Design the lengthwise beam of a floor track for a camera robot. Three lengths butt in each of two rows to make 6.3 m, so each is 2,100 mm long; we need 60 a year.

Datum: middle of the length, on the rail's screw line, at the beam's underside. Cross members 100 mm wide carry the beam at −1,050, 0 and +1,050 mm, in notches cut to its width. A steel strip, 60 wide and 9 thick when finished, is welded on at height 100. Through it, M12 screws hold the rail every 105 mm, the first 52.5 from each end. There is 70 mm of room on either side of the screw line.

A runner block presses with up to 13 kN anywhere. In a crash at the track's end it presses with 60 kN, 250 mm from a cross member. The stage is dry.

The rail must stay straight under a rolling load and be screwed down from above, so I take a closed box section, 120 × 100 with 14 mm walls, in S355. It can't simply be sawn to 2,100, for no such section is stocked, so it is welded from 14 mm plate: two strips 120 wide with two of 72 upright between them, joined from outside by four seams 10 mm deep, ground flush. Its corners are square, which the notches take.

The wall is set by the screws: 14 mm of wall and 9 of strip give an M12 thread 23 mm long. The twenty threads are cut through both on the welded frame, so that welding can't shift them. They lie 5 mm off the beam's middle, still clear of the uprights.

In the crash, the bending moment is 60 × 0.25 × 0.80 / 1.05 = 11.4 kN m. On about 133,000 mm³ at a screw hole that is 86 MPa, well under the 355 yield. The shear there, 60 × 0.80 / 1.05 = 46 kN, loads each seam with about 230 N/mm, or 23 MPa over its 10 mm. In normal work, 13 kN at mid-span sags the beam about 0.2 mm if it is taken as simply supported; running on over the cross members makes it less.

The model, in build123d:

```python
"""Track beam, along X. The origin is the middle of its section: the screw line lies at y = -5, and the underside at z = -50."""

import math
from typing import NamedTuple
from build123d import *

PITCH = {3: 0.5, 4: 0.7, 5: 0.8, 6: 1, 8: 1.25, 9.525: 1.5875, 10: 1.5, 12: 1.75, 16: 2, 20: 2.5, 24: 3}
TAP_DRILL = {3: 2.5, 4: 3.3, 5: 4.2, 6: 5, 8: 6.8, 9.525: 8, 10: 8.5, 12: 10.2, 16: 14, 20: 17.5, 24: 21}
SUNK_HEAD = 8.96
LEAD = 0.8  # lead-in chamfer of seats and spigots


class Holes(NamedTuple):
    """A pattern of holes that go down from a plane. kind: drill, countersink, ream or tap (through), socket (reamed) or blind (tapped); sink: counterbore depth; above: metal that the counterbore clears over the plane."""

    plane: Plane
    points: list
    d: float
    depth: float
    kind: str = "drill"
    sink: float = 0
    sink_d: float = 0
    above: float = 0


class Seat(NamedTuple):
    """A round machined face or bore: its floor lies on the plane, and metal is taken from there up to height. cored: the hole that is there already; fit: bored, with a lead-in."""

    plane: Plane
    points: list
    d: float
    height: float
    cored: float = 0
    fit: bool = False


class Flat(NamedTuple):
    """A milled face between two corners."""

    plane: Plane
    low: tuple
    high: tuple
    height: float


def tapped(plane, points, m, depth, through=False):
    return Holes(plane, points, m, depth, "tap" if through else "blind")


def up(z):
    return Plane.XY.offset(z)


def grid(xs, ys):
    return [(x, y) for x in xs for y in ys]


def spaced(pitch, count, middle=0):
    return [middle + pitch * (k - (count - 1) / 2) for k in range(count)]


def machine(*features):
    """Cuts flats, seats and holes from the part that is being built."""
    for f in features:
        if isinstance(f, Flat):
            with Locations(f.plane * Pos(*f.low)):
                Box(f.high[0] - f.low[0], f.high[1] - f.low[1], f.height, align=Align.MIN, mode=Mode.SUBTRACT)
            continue
        r = f.d / 2
        if isinstance(f, Seat):
            outline = [(0, f.height), (0, 0), (r, 0), *([(r, f.height - LEAD), (r + LEAD, f.height)] if f.fit else [(r, f.height)])]
        else:
            pilot, foot = (TAP_DRILL[f.d] / 2, f.depth + 3 * PITCH[f.d]) if f.kind == "blind" else (r - 0.15, f.depth + 0.5)
            floor = [(0, -foot - 0.6 * pilot * (f.kind == "socket")), (pilot, -foot), (pilot, -f.depth)] if f.kind in ("blind", "socket") else [(0, -f.depth)]
            mouth = [(r, -f.sink), (f.sink_d / 2, -f.sink), (f.sink_d / 2, f.above)] if f.sink_d else [(r, r - SUNK_HEAD / 2), (SUNK_HEAD / 2, 0)] if f.kind == "countersink" else [(r, 0)]
            outline = [*floor, (r, -f.depth), *mouth, (0, f.above)]
        cutter = Solid.revolve(lathe(outline), 360, Axis.Z)
        add([cutter.moved(f.plane.location * Pos(x, y)) for x, y in f.points], mode=Mode.SUBTRACT)


def outline(points, plane=Plane.XY):
    """A face through points (x, y) or (x, y, corner radius)."""
    face = Face(Wire.make_polygon([p[:2] for p in points]))
    face = face if face.normal_at().Z > 0 else -face
    for x, y, radius in (p for p in points if len(p) > 2 and p[2]):
        face = face.fillet_2d(radius, [min(face.vertices(), key=lambda v: math.hypot(v.X - x, v.Y - y))])
    return face.moved(plane.location)


def lathe(points):
    """The half section (r, z) of a round piece."""
    return outline(points, Plane.XZ)


def rectangle(x0, y0, x1, y1, radius=0):
    return [(x0, y0, radius), (x1, y0, radius), (x1, y1, radius), (x0, y1, radius)]


def box_section(w, h, wall, radius, length):
    """Hollow section along X."""
    extrude(outline(rectangle(-w / 2, -h / 2, w / 2, h / 2, radius), Plane.YZ), length / 2, both=True)
    extrude(outline(rectangle(wall - w / 2, wall - h / 2, w / 2 - wall, h / 2 - wall, max(radius - wall, 0)), Plane.YZ), length / 2, both=True, mode=Mode.SUBTRACT)


BAY = 1050
SECTION = 2 * BAY
BEAM_W, BEAM_H, BEAM_WALL, BEAM_R = 120, 100, 14, 0  # welded from plate and ground flush, so its corners are square
BEAM_X = 495
RAIL_X = 500
RAIL_PITCH = 105
BEAM_THREADS = tapped(up(BEAM_H / 2), grid(spaced(RAIL_PITCH, SECTION // RAIL_PITCH), [BEAM_X - RAIL_X]), 12, BEAM_WALL, True)

with BuildPart() as beam:
    box_section(BEAM_W, BEAM_H, BEAM_WALL, BEAM_R, SECTION)
    machine(BEAM_THREADS)

result = beam.part
```
